Design the panel that closes one long side of a cart between deck and wheels. Distances are along from the cart's middle (front negative), out from its centre line, and up from the floor, in mm.

- The deck is 920 x 580 with 25 mm corner radii; its underside is 373 up.
- End plates reach 248 out. The panel wraps both corners to meet them.
- M4 threads, in faces 2 mm inside the deck's edge: 364 up at ±405, ±292 and ±180 along; 78 and 186 up at ±192 along; and one facing forward at the front, 256 out and 292 up.
- The frame's floor is 65 up between ±186 along.
- Wheels 200 across and 60 wide steer ±100° about points at -325 and 335 along, 190 out. Their motors turn with them, 209 to 265 up, and reach 90 from those points.
- Two distance sensors look out at ±214 along, 302 up, through 16 mm eyes.
- The deck's edge carries a contact strip. Its lead, 3 thick, comes down outside the panel at 216 along and goes in at 330 up.
- Kicks, damp and adhesive; removed for service.
- 120 a year.

The panel is a large, light shield that gets kicked. DC01 sheet of 2 mm dents before it cracks, is laser-cut in one blank, and is powder coated against damp.

Both ends are rolled to the deck's 25 mm radius and stop 1 mm short of the end plates. The curved ends stiffen the sheet and leave no sharp corner in plan. In the blank, the lower edge's corner at -383 mm along and the lower corners of both ends would be left sharp, where shins and the hands that take the panel off meet them, so they are rounded to 5 mm. The top edge sits 0.5 mm under the deck.

The lower edge drops to 65 mm between the wheels, to cover the frame, and rises over them. A wheel steered square reaches 290 mm out at axle height, right through the panel's plane. At 174 mm up, the edge's height there, the tyre's corners are at most 74 mm from the steering point, while the sheet's inner face is at 98 mm. The wheel's motor comes closer: 209 to 265 mm up it swings at 90 mm, which leaves 8 mm. A deeper dent there fouls the steering, and must be beaten out before the cart drives again.

Windows of 33 x 61 mm leave the sensors' view free. There is a smaller slot below each. Eleven 4.5 mm holes take the M4 screws from outside. The contact strip's lead goes in through the rear window; if that were closed, the panel wouldn't come off until the lead was unplugged and drawn out. A slot 5 mm wide at 216 mm along therefore opens the window to the top edge, and the panel comes straight off past the 3 mm lead.

The model, in build123d:

```python
"""The panel on the cart's far side. x runs along from the cart's middle and z up from the floor; y = 0 is the panel's outer face, 290 out from the centre line, and y grows outward."""

import math
from build123d import *

CLEAR = {3: 3.4, 4: 4.5, 5: 5.5, 6: 6.6, 8: 9, 10: 11, 12: 13.5}  # ISO 273, medium
X, Y, Z = Vector(1, 0, 0), Vector(0, 1, 0), Vector(0, 0, 1)
UP = (Align.CENTER, Align.CENTER, Align.MIN)
DECK_Z = 385
DECK_HALF, DECK_WIDTH, DECK_CORNER, DECK = 460, 290, 25, 12
FRAME_TOP, FRAME_BOTTOM, SKIRT = DECK_Z - DECK, 65, 2
BULKHEAD_X = 186
BULKHEAD = 12
END_HALF = 248
SKIRT_HEM = [(-470, 262), (-424, 262), (-383, 174, 5), (-276, 174), (-226, FRAME_BOTTOM, 10), (222, FRAME_BOTTOM, 25), (243, 90, 40), (275, 178), (470, 178)]
SKIRT_WINDOWS = [(204, 237, 278, 339), (204, 218, 86, 144)]
LEAD_SLOT = (213.5, 218.5, 330)  # for the contact strip's lead: x from, to, and the height at which it goes in
RAIL_SCREWS = [(x, 364) for x in (-405, -292, -180, 180, 292, 405)]
BULKHEAD_SCREWS = (78, 186)
DOOR_HALF = 175
DOOR_TOP = 352
HINGES = (108, 310)
HINGE_SCREWS = (-12, BULKHEAD_X + BULKHEAD / 2 - DOOR_HALF)
SKIRT_TAB_SCREW = (256, 292)


def outline(points):
    """A face within corners (x, y) or (x, y, corner radius)."""
    spots = [Vector(p[0], p[1]) for p in points]
    if sum(a.cross(b).Z for a, b in zip(spots, spots[1:] + spots[:1])) < 0:
        return outline(points[::-1])
    turns = []
    for k, spot in enumerate(spots):
        radius = points[k][2] if len(points[k]) > 2 else 0
        back, on = (spots[k - 1] - spot).normalized(), (spots[(k + 1) % len(spots)] - spot).normalized()
        half = math.radians(back.get_angle(on)) / 2
        leg = radius / math.tan(half)
        turns.append((spot + back * leg, spot + (back + on).normalized() * (radius / math.sin(half) - radius), spot + on * leg) if radius else (spot,))
    edges = []
    for turn, following in zip(turns, turns[1:] + turns[:1]):
        if len(turn) == 3:
            edges.append(Edge.make_three_point_arc(*turn))
        if (following[0] - turn[-1]).length > 1e-5:
            edges.append(Edge.make_line(turn[-1], following[0]))
    return Face(Wire(edges))


def oblong(x0, x1, y0, y1, radius=0):
    return outline([(x0, y0, radius), (x1, y0, radius), (x1, y1, radius), (x0, y1, radius)])


def folded(line, thickness, radius):
    """The section of bent sheet: `line` is one surface, and the metal lies to its left."""
    spots, near, far = [Vector(*p) for p in line], [], []
    lefts = [Z.cross((b - a).normalized()) for a, b in zip(spots, spots[1:])]
    for k, spot in enumerate(spots):
        before, after = lefts[max(k - 1, 0)], lefts[min(k, len(lefts) - 1)]
        across = spot + (before + after) * (thickness / (1 + before.dot(after)))
        turn = before.cross(after).Z
        radii = (0, 0) if abs(turn) < 1e-9 else (radius + thickness, radius) if turn > 0 else (radius, radius + thickness)
        near.append((spot.X, spot.Y, radii[0]))
        far.append((across.X, across.Y, radii[1]))
    return outline(near + far[::-1])


def boss(points, out, diameter, height, mode=Mode.ADD):
    with Locations(*[Plane(p, z_dir=out) for p in points]):
        Cylinder(diameter / 2, height, align=UP, mode=mode)


def bore(points, out, diameter, depth):
    """Holes that start at `points` on a face that looks along `out`."""
    boss(points, -out, diameter, depth, Mode.SUBTRACT)


def block(x0, x1, y0, y1, z0, z1, mode=Mode.ADD):
    with Locations(((x0 + x1) / 2, (y0 + y1) / 2, (z0 + z1) / 2)):
        Box(abs(x1 - x0), abs(y1 - y0), abs(z1 - z0), mode=mode)


def slab(face, z0, z1, plane=Plane.XY, mode=Mode.ADD, taper=0):
    """Extrudes a sketch from z0 to z1 along the normal of `plane`."""
    extrude(plane.offset(z0) * face, amount=abs(z1 - z0), dir=plane.z_dir * math.copysign(1, z1 - z0), taper=taper, mode=mode)


def skirt_screws():
    return RAIL_SCREWS + [(side * (BULKHEAD_X + BULKHEAD / 2), z) for side in (-1, 1) for z in BULKHEAD_SCREWS]


side = 1

back, top = -side * (DECK_WIDTH - END_HALF - 1), FRAME_TOP - 0.5
wrap = [(-DECK_HALF, back), (-DECK_HALF, 0), (DECK_HALF, 0), (DECK_HALF, back)][::-side]
with BuildPart() as skirt:
    slab(folded(wrap, SKIRT, DECK_CORNER - SKIRT), FRAME_BOTTOM, top)
    slab(outline([*SKIRT_HEM, (470, top + 1), (-470, top + 1)]), -60, 60, Plane.XZ, Mode.INTERSECT)
    for x0, x1, z0, z1 in SKIRT_WINDOWS:
        for end in (-1, 1):
            slab(oblong(end * x0, end * x1, z0, z1, 1.5), -5, 5, Plane.XZ, Mode.SUBTRACT)
    slab(oblong(*LEAD_SLOT, top + 1), -5, 5, Plane.XZ, Mode.SUBTRACT)  # opens the rear window to the top edge
    bore([(x, 0, z) for x, z in skirt_screws()], Y * side, CLEAR[4], SKIRT)
    bore([(-DECK_HALF, side * (SKIRT_TAB_SCREW[0] - DECK_WIDTH), SKIRT_TAB_SCREW[1])], -X, CLEAR[4], SKIRT)
    fillet(skirt.edges().filter_by(Axis.X).group_by(Axis.Y)[0].sort_by(Axis.Z)[:2], 5)  # the lower corners of both ends
    if side < 0:
        block(-DOOR_HALF, DOOR_HALF, -5, 5, 0, DOOR_TOP, Mode.SUBTRACT)
        bore([(DOOR_HALF + HINGE_SCREWS[1], 0, z + dz) for z in HINGES for dz in (-14, 14)], -Y, CLEAR[4], SKIRT)

result = skirt.part
```
